Some 17 litres of slurry leave a robot's polyethylene recovery tank through this stub in its floor. Heights are from the floor's inner face. The floor is 7 mm thick with a 25 mm hole, and the steel shelf beneath has a 45 mm clearance hole. A rubber elbow for 25 mm pipe is pushed on from below, over a length of 18 mm, and held by a worm-drive clip 9 mm wide. The elbow leads to a port whose axis is 91 mm down, and it needs 25 mm between that axis and the stub's end. The joint must stay tight for years, with tank and hose shaking. One per machine, 300 a year.

The joint to the tank must never leak onto what lies below, so I weld it, and that calls for the tank's own plastic. The stub is HDPE pipe, 25 mm outside, sawn to length.

A 3 mm wall lets the clip squeeze the rubber without crushing the pipe, and is thick enough to weld. The bore is then 19 mm, or 283 mm². With 300 mm of water above it, about 0.6 × 283 mm² × 2.4 m/s = 0.4 litres a second run out, so the tank empties in a minute or two.

The upper end stays just below the floor's inner face, by about 0.6 mm, so no rim holds back the last of the slurry. The lower end must lie 91 − 25 = 66 mm down. That gives a length of 65 mm, and leaves room for the clip and a screwdriver under the shelf.

The model, in CadQuery:

```python
"""Drain pipe. The origin is on its axis at the lower end, 66 mm below the floor's inner face; z points up."""

import cadquery as cq

PIPE_WALL = 3
DRAIN_D = 25
DRAIN_L = 65

result = (
    cq.Workplane("XY")
    .circle(DRAIN_D / 2)
    .circle(DRAIN_D / 2 - PIPE_WALL)
    .extrude(DRAIN_L)
)
```
